Users set a spice mill's fineness by reaching into its open bottom, a chute 45 mm wide, and turning this part. It carries a brass insert, M4 × 6 and 5 mm across, whose lower face is flush with the part's own and meets a 7 mm stop washer at the coarse end. On top, 8.5 mm above that face, bears a friction ring of 11 to 14.9 mm diameter with up to 12.5 N, or about 330 N when the part is forced. Above the insert the shaft widens from 4 to 5.45 mm, and it reaches nearly 5 mm at the top face when the part is screwed fully up. Ground spice drops from a rim 19.7 mm across just above. Fingers may force it with 0.6 N m. The quantity is 100,000 a year, for dry, food-safe use.

At 19 mm across, the knob is as large as it can usefully be while staying inside the 19.7 mm rim, so grounds fall past it, and about 13 mm is left all round for fingers. Ten shallow flutes give grip.

It is moulded in acetal round the brass insert, which takes the thread wear. The underside is cored out to leave an outer wall, a roof and a boss round the insert, all about 2 mm thick away from the flutes, so that they cool evenly. The solid roof gives the friction ring a flat face.

The hole above the insert is 4.3 mm and opens to about 6 at the top, which clears the widening shaft at the fine end. Flutes and core both run along the pull of the mould.

The model, in CadQuery:

```python
"""Knob. Fineness knob, moulded round its insert"""

from math import radians, tan
import cadquery as cq

DRAFT, PLAY = 1, 0.15  # degrees; room a side where pieces only slip together
BUSH_BORE = 5.5
SHAFT_D = BUSH_BORE - 0.05
THREAD_D = 4
KNOB_R, KNOB_TOP_R, KNOB_H, KNOB_WALL, KNOB_BOSS_R = 9.5, 9, 8.5, 2, 4.5
GRIPS, GRIP_R, GRIP_DEPTH = 10, 2.4, 0.5
INSERT_D, INSERT_L = 5, 6


def lean(height):
    """How far a drafted wall moves aside over its height."""
    return height * tan(radians(DRAFT))


roof, inner_r, hole_r = KNOB_H - KNOB_WALL, KNOB_R - KNOB_WALL, THREAD_D / 2 + PLAY
knob = (
    cq.Workplane("XZ")
    .polyline([
        (INSERT_D / 2, 0), (KNOB_BOSS_R, 0), (KNOB_BOSS_R + lean(roof), roof), (KNOB_TOP_R - KNOB_WALL, roof), (inner_r, 0), (KNOB_R, 0),
        (KNOB_TOP_R, KNOB_H), (SHAFT_D / 2 + 0.3, KNOB_H), (hole_r, INSERT_L + 1), (hole_r, INSERT_L), (INSERT_D / 2, INSERT_L),
    ])
    .close()
    .revolve(360, (0, 0), (0, 1))
)
# Outer top rim and both corners under the roof
knob = (
    knob.edges("%CIRCLE")
    .filter(lambda e: e.Center().z > INSERT_L and e.radius() > KNOB_BOSS_R)
    .fillet(0.8)
)
# Finger flutes
flutes = (
    cq.Workplane("XY")
    .polarArray(KNOB_R + GRIP_R - GRIP_DEPTH, 180 / GRIPS, 360, GRIPS)
    .circle(GRIP_R)
    .extrude(KNOB_H, taper=-4)
)

result = knob.cut(flutes)
```
